- Spreads the light of three small LEDs into an even glow along a robot car's nose.
- Datum: the car's centreline on the deck's top face, x forward from midway between the axles.
- It lies on the deck, whose front edge is straight at x 121 out to y ±38, then runs back to x 108.5 at y ±58.5. The bar should follow that edge. Adhesive tape holds it down.
- The LEDs face forward at x 104.8, y 0 and ±16, and reach 2.4 mm above the deck.
- The bonnet's front edge is at x 116.4, its underside 3.5 mm above the deck.
- The body's sides stand at y ±56.3 on the deck and lean inward by 27°.
- Indoor use, with knocks at walking pace. 300 a year.

Light enters at the back edge and has to leave at the front, so the bar is frosted acrylic, laser-cut from 3 mm sheet. That thickness covers the LEDs' 2.4 mm and leaves 0.5 mm under the bonnet, part of which the tape takes up.

The back edge is straight at x = 105, 0.2 mm ahead of the LEDs, so little light is lost in the gap. The front follows the deck's edge exactly. With 16 mm from back to front, the light of three LEDs has some depth in which to spread, but not enough for an even glow. Light that enters a flat acrylic edge spreads by at most 42° to either side, which is 14.5 mm over that depth. Direct light therefore ends near y ±31, while the straight nose runs to ±38, and the bar's ends stay dim. So the LED strip's designer is asked for five LEDs at the same 16 mm pitch, out to y ±32, which takes a strip 78 mm long and 1.5 W. The bar's straight back edge spans all five, so its shape stays the same. They light the whole straight nose; the slanting ends still fade toward the corners.

The leaning sides limit the width. At the bar's top face they have come in to y = 54.8, so the bar ends at 54.5. Its two outer corners are cut by 2 mm.

CAD program (FreeCAD, mm):

```python
"""Light bar. x and y are the car's; z = 0 is the bar's middle plane, half its thickness above the deck's top face."""

import math

import FreeCAD as App
import Part
from FreeCAD import Vector

PLY = 3  # thickness of the acrylic sheet
NOSE_X, NOSE_Y, CHEEK_X = 121, 38, 108.5
BODY_Y = 58.5
BAR_BACK_X, BAR_Y, BAR_CORNER = 105, 54.5, 2  # light bar


def mirrored(half):
    """A closed outline from its half on the +y side."""
    return half + [(x, -y) for x, y in reversed(half) if y]


cheek_x = NOSE_X - (BAR_Y - NOSE_Y) * (NOSE_X - CHEEK_X) / (BODY_Y - NOSE_Y)

# each cheek corner is cut BAR_CORNER back along both of its edges
t = BAR_CORNER / math.hypot(NOSE_X - cheek_x, BAR_Y - NOSE_Y)
outline = mirrored([
    (NOSE_X, NOSE_Y),
    (cheek_x + t * (NOSE_X - cheek_x), BAR_Y - t * (BAR_Y - NOSE_Y)),
    (cheek_x - BAR_CORNER, BAR_Y),
    (BAR_BACK_X, BAR_Y),
])
points = [Vector(x, y, -PLY / 2) for x, y in outline]
bar = Part.Face(Part.makePolygon(points + points[:1])).extrude(Vector(0, 0, PLY))

result = bar
Part.show(result)
```
